Two cross members close the rear of a toy robot's body, one high and one low. The low one is also the door that keeps the battery in. Heights are from the line through the wall notches.

- Walls 3 mm thick, 59 mm apart inside, with notches 3 mm deep in their rear edges. The upper pair is 5 mm high with nibs 4.8 mm apart; the lower pair is 5.3 mm high and plain.
- Upper place: roof 10.5 mm above the line.
- Lower place: floor 12.5 mm below the line. The battery stands on it, 17.5 mm high, against the member's front face.
- A strap 10 mm wide, 3.5 mm right of the middle, comes over the battery and down behind the member, and should lie close.
- Gears turn up to 6.3 mm from the walls' rear edges.
- The walls must be held against spreading. The low member comes out by hand.
- 8,000 a year.

One shape serves both places; the notches decide whether it grips or slides. Laser-cut 3 mm MDF fills the notch depth and stays 3.3 mm clear of the gears.

Each end has a neck 5 mm high and 3.2 mm long, with a head 8 mm high outside the wall, so that the walls cannot spread. In the plain lower notches the neck has 0.3 mm of play and slides out to the rear.

The bar reaches 7.5 mm below the neck line. In the low place that puts it from 5 to 12.5 mm above the floor, across the middle of the battery's rear face. The ends rise 4 mm above the line for strength beside the necks. Between them the top edge dips to the line over 36 mm, so the strap slopes down from the battery's top and lies close.

CAD program (build123d, mm):

```python
"""Brace. The necks lie on y = 0."""

from build123d import *

BOARD = 3
BOARD_SCATTER = 0.2  # the board comes 2.8 to 3.2 thick: the necks are long enough for the thickest wall
SLOT_WIDTH = BOARD + BOARD_SCATTER
BODY_INSIDE = 59
INNER_X = BODY_INSIDE / 2
NECK, HEAD_WIDTH, HEAD_HEIGHT = 5, 1.5, 8
BRACE_BAR, BRACE_CORNER, BRACE_DIP_X, BRACE_RAMP = 7.5, 5, 18, 3


def rounded_polygon(corners):
    """A face through (x, y) or (x, y, corner radius)."""
    with BuildSketch(mode=Mode.PRIVATE) as outline:
        with BuildLine():
            Polyline([c[:2] for c in corners], close=True)
        make_face()
        for x, y, radius in (c for c in corners if len(c) == 3):
            fillet(outline.vertices().sort_by_distance((x, y, 0))[0], radius)
    face = outline.face()
    return face if face.normal_at().Z > 0 else -face


def necks():
    """The neck and T-head at each end of the brace."""
    with BuildSketch(mode=Mode.PRIVATE) as ends:
        with GridLocations(2 * INNER_X + SLOT_WIDTH - 1, 0, 2, 1):
            Rectangle(SLOT_WIDTH + 1, NECK)
        with GridLocations(2 * (INNER_X + SLOT_WIDTH) + HEAD_WIDTH, 0, 2, 1):
            Rectangle(HEAD_WIDTH, HEAD_HEIGHT)
    return ends.sketch


with BuildPart() as brace:
    with BuildSketch():
        half = [(INNER_X, -BRACE_BAR, BRACE_CORNER), (INNER_X, HEAD_HEIGHT / 2), (BRACE_DIP_X + BRACE_RAMP, HEAD_HEIGHT / 2), (BRACE_DIP_X, 0)]
        add(rounded_polygon(half + [(-x, *rest) for x, *rest in reversed(half)]))
        add(necks())
    extrude(amount=BOARD)

result = brace.part
```
